- Holds electric cables clear of a welded steel frame inside a moving outdoor figure.
- The cable passes through a push-in rubber grommet made for a 25 mm hole in 6 mm plate, with a 14 mm bore. It carries one 13 mm harness, or two 6 mm leads and a 4 mm one.
- The cable's axis runs 50 mm from the face that the part is fixed to.
- Those faces are steel tubes 40 and 50 mm wide, a flat plate, and in one place the edge of a 6 mm plate.
- The tightest place is under a plate 100 mm above a concrete slab.
- Load: the cable's weight and a tug by hand. The frame is painted after welding, and the grommet goes in after that.
- 120 a year, ten in each figure.

The grommet settles the thickness and the hole: 6 mm plate with a 25 mm hole, centred 50 mm from the welded edge. Mild steel welds straight to the frame, and a laser cuts the whole outline, so the part needs no second operation.

The head is 40 mm wide and ends 70 mm from the foot, which leaves 7.5 mm of steel beside and above the hole. Under the low plate, 30 mm remains to the slab. The top corners are rounded at 18 mm, so a lead dragged past finds no sharp corner.

The foot narrows to 20 mm. That sits on the 40 mm tube with room for a weld all round, and a tug by hand asks for no more. At 6 mm thick it also matches the plate edge that one of the eyes stands on.

CAD program (FreeCAD, mm):

```python
"""Cable eye."""

import math

import FreeCAD as App
import Part
from FreeCAD import Vector


def outline(*corners):
    """A sketch's outline from corners (x, y) or (x, y, radius)."""
    points = [Vector(corner[0], corner[1], 0) for corner in corners]
    bends = []
    for i, (x, y, *radius) in enumerate(corners):
        point = points[i]
        if radius:
            r = radius[0]
            back = (points[i - 1] - point).normalize()
            ahead = (points[(i + 1) % len(points)] - point).normalize()
            half = back.getAngle(ahead) / 2
            start = point + back * (r / math.tan(half))
            middle = point + (back + ahead).normalize() * (r / math.sin(half) - r)
            end = point + ahead * (r / math.tan(half))
            bends.append((start, middle, end))
        else:
            bends.append((point,))
    edges = []
    for i, bend in enumerate(bends):
        edges.append(Part.LineSegment(bends[i - 1][-1], bend[0]).toShape())
        if len(bend) == 3:
            edges.append(Part.Arc(*bend).toShape())
    return Part.Face(Part.Wire(edges))


def symmetric(*right):
    return outline(*right, *[(-x, *rest) for x, *rest in reversed(right)])


CABLE_EYE, GROMMET_HOLE = (40, 50, 6), 25  # its width, the hole's reach from the welded edge, its thickness

width, reach, thickness = CABLE_EYE
lug = symmetric(
    (width / 4, 0), (width / 2, reach - width / 4, 20), (width / 2, reach + width / 2, 18)
).extrude(Vector(0, 0, thickness))
lug = lug.cut(Part.makeCylinder(GROMMET_HOLE / 2, thickness + 2, Vector(0, reach, -1)))

result = lug
Part.show(result)
```
